Each rotor of a small drone is geared down 5:1 from a brushed motor, and we need the small gear: 400,000 a year.

Measure heights from the motor's end face. The steel shaft is 0.8 mm across and 5 mm long; a collar of 2.5 mm diameter round it rises to 0.4 mm. The driven gear is acetal, with 35 teeth of module 0.3, 20° pressure angle and a profile shift of −0.5, thinned by 0.08 mm for backlash. Its axis is 6.3 mm away, its tooth roots lie on a 4.72 mm radius, and its teeth stand between 0.8 and 2.5 mm. In flight it rises by up to 0.3 mm. A ceiling lies at 3.95 mm, and above 3.15 mm a side wall stands 1.55 mm from the shaft's axis.

The motor gives 1.1 mN m at most and turns at up to 44,000 rpm. The gears run dry, and nobody will service them.

A ratio of 5:1 on 35 teeth leaves seven teeth, few enough to be badly undercut. A profile shift of +0.5 removes most of that, and since it cancels the other gear's shift, the 6.3 mm centres still fit.

The tip diameter is 2.9 mm, which clears the other gear's roots by about 0.12 mm. I make the pinion 2.1 mm long, from 0.8 mm up: it covers the other gear's 1.7 mm face even when that rises 0.3 mm.

The tooth force is 1.1 mN m / 1.05 mm = 1.05 N. On 1.7 mm of face, with a form factor of about 0.3, the root sees some 7 MPa. Moulded nylon carries that and runs dry against acetal; wear at full speed is to be tested.

The 0.76 mm bore grips the shaft by 0.04 mm and leaves 0.44 mm of plastic under the tooth roots. No key or glue is needed.

CAD program (FreeCAD, mm):

```python
"""Pinion. z counts from its lower end, which lies 0.8 mm above the motor's end face."""

import math
import FreeCAD as App
import Part
from FreeCAD import Vector

GRIP = 0.02  # interference a side of what is pressed into plastic
MOTOR_SHAFT_D = 0.8
MODULE = 0.3
PINION_TEETH = 7
TOOTH_SHIFT = 0.5
PINION_TIP_D, PINION_L, PINION_BORE = 2.9, 2.1, MOTOR_SHAFT_D - 2 * GRIP  # contact ratio 1.2, and 1.09 with the centres 0.05 open


def polar(radius, angle):
    return Vector(radius * math.cos(math.radians(angle)), radius * math.sin(math.radians(angle)), 0)


def gear_outline(teeth, shift, tip_r, backlash=0.0):
    """Involute teeth of 20 degrees; the first points along +x."""
    pressure, pitch_r = math.radians(20), MODULE * teeth / 2
    base_r, root_r = pitch_r * math.cos(pressure), pitch_r - MODULE * (1.25 - shift)
    involute = lambda angle: math.tan(angle) - angle
    thick = MODULE * (math.pi / 2 + 2 * shift * math.tan(pressure)) - backlash
    half = lambda r: math.degrees(thick / (2 * pitch_r) + involute(pressure) - involute(math.acos(min(base_r / r, 1))))
    radii = [base_r + (tip_r - base_r) * k / 4 for k in range(5)]

    def line(start, end):
        return Part.LineSegment(start, end).toShape()

    def spline(points):
        curve = Part.BSplineCurve()
        curve.interpolate(points)
        return curve.toShape()

    edges = []
    for k in range(teeth):
        middle, pitch = 360 * k / teeth, 360 / teeth
        rising, falling = ([polar(r, middle + way * half(r)) for r in radii] for way in (-1, 1))
        feet = [polar(root_r, middle + turn) for turn in (-half(base_r), half(base_r), pitch - half(base_r))]
        edges += [line(feet[0], rising[0]), spline(rising), line(rising[-1], falling[-1]),
                  spline(falling[::-1]), line(falling[0], feet[1]), line(feet[1], feet[2])]
    return Part.Face(Part.Wire(edges))


def make_pinion():
    pinion = gear_outline(PINION_TEETH, TOOTH_SHIFT, PINION_TIP_D / 2).extrude(Vector(0, 0, PINION_L))
    return pinion.cut(Part.makeCylinder(PINION_BORE / 2, PINION_L + 2, Vector(0, 0, -1)))


result = make_pinion()
Part.show(result)
```
